- Fixed axle for an idler gear in the side housing of a robot's wrist.
- Datum: the housing's cast floor. Below it goes a reamed 12 mm hole, 26 mm deep and open at the far end, in A356 aluminium.
- The gear turns on a 6201 ball bearing (12 × 32 × 10), whose inner ring must sit 6 to 16 mm above the floor.
- The bearing must be removable outwards.
- A cover lies 23 mm above the floor.
- The gear is driven on one side and drives on the other. Each mesh pushes with up to 350 N, both in the same direction.
- Grease-filled space.
- Wanted: 300 a year.

The two tooth forces add up, so the pin carries 700 N at the bearing's middle, 11 mm above the floor. That is 7.7 N m, or 45 MPa in a 12 mm pin where it enters the housing. Strength isn't the difficulty; holding firmly in aluminium is.

The shank is therefore 24 mm long, twice its diameter, and 12.04 mm thick for a press fit in the reamed hole. A collar 17 mm across and 6 mm high stops it at the floor and sets the bearing's height in one step.

Above the collar the seat is 12.01 mm for the inner ring, with a circlip groove at 16 mm so that the bearing comes off outwards. The pin ends 19 mm above the floor, 4 mm under the cover. It is turned end for end from C45, and both seats are ground.

The part in FreeCAD (millimetres):

```python
"""Idler pin. z = 0 lies 1 mm above the housing's cast floor, on which the collar rests at z = -1; z runs outwards, to the cover."""

import FreeCAD as App
import Part
from FreeCAD import Vector

LEAD = 0.5
JOURNAL = 0.01
CHEEK_IN = 62
CHEEK_FLOOR = 89


def turned(profile):
    """The body that a closed profile (radius, z) sweeps about z."""
    points = [Vector(r, 0, z) for r, z in profile]
    face = Part.Face(Part.makePolygon(points + points[:1]))
    return face.revolve(Vector(0, 0, 0), Vector(0, 0, 1), 360)


B6201 = {"bore": 12, "wide": 10}
CIRCLIP = {12: (11.5, 1, 1.1, 3.3), 15: (14.3, 1, 1.1, 3.6), 20: (19, 1.2, 1.3, 4)}  # DIN 471: groove, thickness, groove's width, lug

IDLER_BEARING = 5

z_foot = CHEEK_IN + 2 - CHEEK_FLOOR
z_clip = IDLER_BEARING + B6201["wide"]
z_end = z_clip + 3
r_foot = 12.04 / 2
r_collar = 17 / 2
r_journal = (B6201["bore"] + JOURNAL) / 2
r_groove = CIRCLIP[B6201["bore"]][0] / 2
groove_wide = CIRCLIP[B6201["bore"]][2]

result = turned([
    (0, z_foot),
    (r_foot - LEAD, z_foot),
    (r_foot, z_foot + LEAD),
    (r_foot, -1),
    (r_collar - LEAD, -1),
    (r_collar, -1 + LEAD),
    (r_collar, IDLER_BEARING - LEAD),
    (r_collar - LEAD, IDLER_BEARING),
    (r_journal, IDLER_BEARING),
    (r_journal, z_clip),
    (r_groove, z_clip),
    (r_groove, z_clip + groove_wide),
    (r_journal, z_clip + groove_wide),
    (r_journal, z_end - LEAD),
    (r_journal - LEAD, z_end),
    (0, z_end),
])
Part.show(result)
```
